When our 1.8 kg walking robot topples backward it lands on its controller. Design the lid that prevents this; the fall brings about 3 J.

Datum: the floor midway between the feet, x left, y back, z up, in mm. The torso's rear sheet has its outer face at y = 40.2. Servo housings, folded from 1.2 mm sheet and open at the sides, stand against its inner face at x = ±12 to ±33, z = 215 to 238, and at x = ±16 to ±39, z = 271.5 to 292.5. Thin side walls, outer faces at x = ±47, run from z = 204 to 266 and back to y = 61. They have captive M2 nuts at y = 56.5, z = 209.5 and 260.5, but must not take the blow.

Controller and leads reach y = 61.8 and need air. Four rubber bumpers, 10 across and 3 thick, will be glued on your outer face. The lid must come off for repairs. Quantity: 200 a year.

The blow has to bypass the side walls, so the lid, of 1.2 mm aluminium 5052-H32 sheet, stands on four posts of its own, one straight behind each bumper. They are turned from aluminium 6061-T6, 5 mm across, and each is held by a sunk M2 screw with its bumper glued over it.

If the bumpers give 1.5 mm, 3 J means about 2 kN on average and perhaps 4 kN at the peak, or 1 kN a post. Two pairs of legs, folded from the lid's own sheet at z = 215 and 269, would save the posts. With 50 mm² of section and 23 mm of length they would buckle as short pinned columns near 134 MPa, or 6.7 kN together. But the plate ends at such a leg, and each bumper's centre would lie 7.4 mm inside it. At the peak each pair would get 2 kN × 7.4 mm = 15 N m, while the slotted plate and the bends give way at about 3 N m. The upper legs would also press on sheet with nothing behind it, 2.5 mm below the housings.

The posts' centres are x = ±17, z = 218.5 and x = ±28, z = 274.5, where they stand over the housings; the plate reaches from z = 212 to 281 there. The lower posts are 21.8 mm long, and stand 3.5 mm inside the housings' lower edges. The upper posts stand in mid-wall, between edges 21.8 mm apart. At 1 kN a post, wall and rear sheet alone would see 1 kN × 21.8 mm / 8 = 2.7 N m, and beside the wall's 7 mm hole they yield at about 2 N m. So under each upper post a spreader of 3 mm aluminium 6061-T6, x = ±16 to ±35, z = 272 to 284, is glued to the rear sheet, with a 5 mm slot, open at the outer end, for the screw head at x = ±33, z = 277.5. It bears about 7 N m, and needs 1 kN × 21.8 mm / 4 = 5.5 N m if it carries the blow alone. Between its outer end and the housing's edge, wall and rear sheet see 0.52 kN × 3.4 mm = 1.8 N m. These two posts are 18.8 mm long. The housings' walls are thin sheet, so even and uneven landings both have to be tested.

Four ears lie outside the side walls and take one screw each; they only hold the lid on. The plate's inner face is at y = 62, only 0.2 mm clear of the highest lead. Seven slots, 36 × 6 mm, and two lower windows let air through.

It is laser cut and countersunk, then bent at the ears. The posts, turned and tapped M2 to a depth of 6 mm, and the laser-cut spreaders are pieces of their own. The torso's designer is asked to add the spreaders to the rear sheet.

The model of the lid, in CadQuery, with the holes for the posts' screws:

```python
"""Back guard. A vented lid over the controller. Behind each bumper a sunk screw holds a post, a piece of its own, that takes the blow; four ears hold the lid to the side walls."""

import cadquery as cq

THIN = 1.2
M2_SUNK_CLEAR, M2_SUNK_HEAD = 2.4, 4.5
BACK_HALF, BACK_BOTTOM, BACK_TOP, BACK_Y, WING_H = 47, 204, 266, 62, 11
GUARD_SCREWS = [(BACK_Y - 5.5, BACK_BOTTOM + WING_H / 2), (BACK_Y - 5.5, BACK_TOP - WING_H / 2)]
BUMPER_D, BUMPERS = 10, [(17, 218.5), (28, 274.5)]  # x and z; straight behind each is a post over a housing
VENT, VENT_PITCH, VENT_Z, TOP_VENT_Z, WINDOW_Z = (36, 6), (43, 9), 241.5, 260, 217

half, face, bend = BACK_HALF + THIN, BACK_Y + THIN, 2 * THIN
(low_x, low_z), (high_x, high_z) = BUMPERS
edge, reach = half - bend - 0.5, BUMPER_D / 2 + 1.5  # the plate goes 1.5 beyond each bumper
notch = low_x + reach
outside = cq.Plane((0, face, 0), (-1, 0, 0), (0, 1, 0))  # the plate's outer face, seen from behind
post_places = [(s * x, z) for s in (1, -1) for x, z in BUMPERS]

guard = (
    cq.Workplane("XZ", origin=(0, face, 0))
    .moveTo(0, low_z - reach)
    .lineTo(notch, low_z - reach)
    .lineTo(notch, BACK_BOTTOM)
    .lineTo(edge, BACK_BOTTOM)
    .lineTo(edge, BACK_TOP)
    .lineTo(high_x + reach, BACK_TOP)
    .lineTo(high_x + reach, high_z)
    .threePointArc((high_x, high_z + reach), (high_x - reach, high_z))
    .lineTo(high_x - reach, BACK_TOP)
    .lineTo(0, BACK_TOP)
    .close()
    .extrude(THIN)
)

for y, z in GUARD_SCREWS:
    strip = (
        cq.Workplane("XY", origin=(0, 0, z))
        .moveTo(half, face - bend - 1)
        .lineTo(half, face - bend)
        .tangentArcPoint((half - bend, face), relative=False)
        .lineTo(edge - 1, face)
        .lineTo(edge - 1, BACK_Y)
        .lineTo(half - bend, BACK_Y)
        .tangentArcPoint((BACK_HALF, face - bend), relative=False)
        .lineTo(BACK_HALF, face - bend - 1)
        .close()
        .extrude(WING_H / 2, both=True)
    )
    ear = (
        cq.Workplane("YZ", origin=(BACK_HALF, 0, 0))
        .center((y - 4 + face - bend) / 2, z)
        .rect(face - bend - (y - 4), WING_H)
        .extrude(THIN)
        .edges("|X and <Y")
        .fillet(2.5)
    )
    guard = guard.union(strip).union(ear)

guard = guard.mirror("YZ", union=True).clean()

guard = (
    guard.copyWorkplane(cq.Workplane(outside))
    .pushPoints(post_places)
    .cskHole(M2_SUNK_CLEAR, M2_SUNK_HEAD, 90)
)

ear_holes = cq.Workplane("YZ").pushPoints(GUARD_SCREWS).circle(M2_SUNK_CLEAR / 2).extrude(half, both=True)
vents = cq.Workplane("XZ", origin=(0, face, VENT_Z)).rarray(*VENT_PITCH, 2, 3).slot2D(*VENT).extrude(THIN)
top_vent = cq.Workplane("XZ", origin=(0, face, TOP_VENT_Z)).slot2D(*VENT).extrude(THIN)
windows = (
    cq.Workplane("XZ", origin=(0, face, WINDOW_Z))
    .pushPoints([(-(notch + edge) / 2, 0), ((notch + edge) / 2, 0)])
    .rect(12, 18)
    .extrude(THIN)
    .edges("|Y")
    .fillet(4)
)

result = guard.cut(ear_holes).cut(vents).cut(top_vent).cut(windows)
```
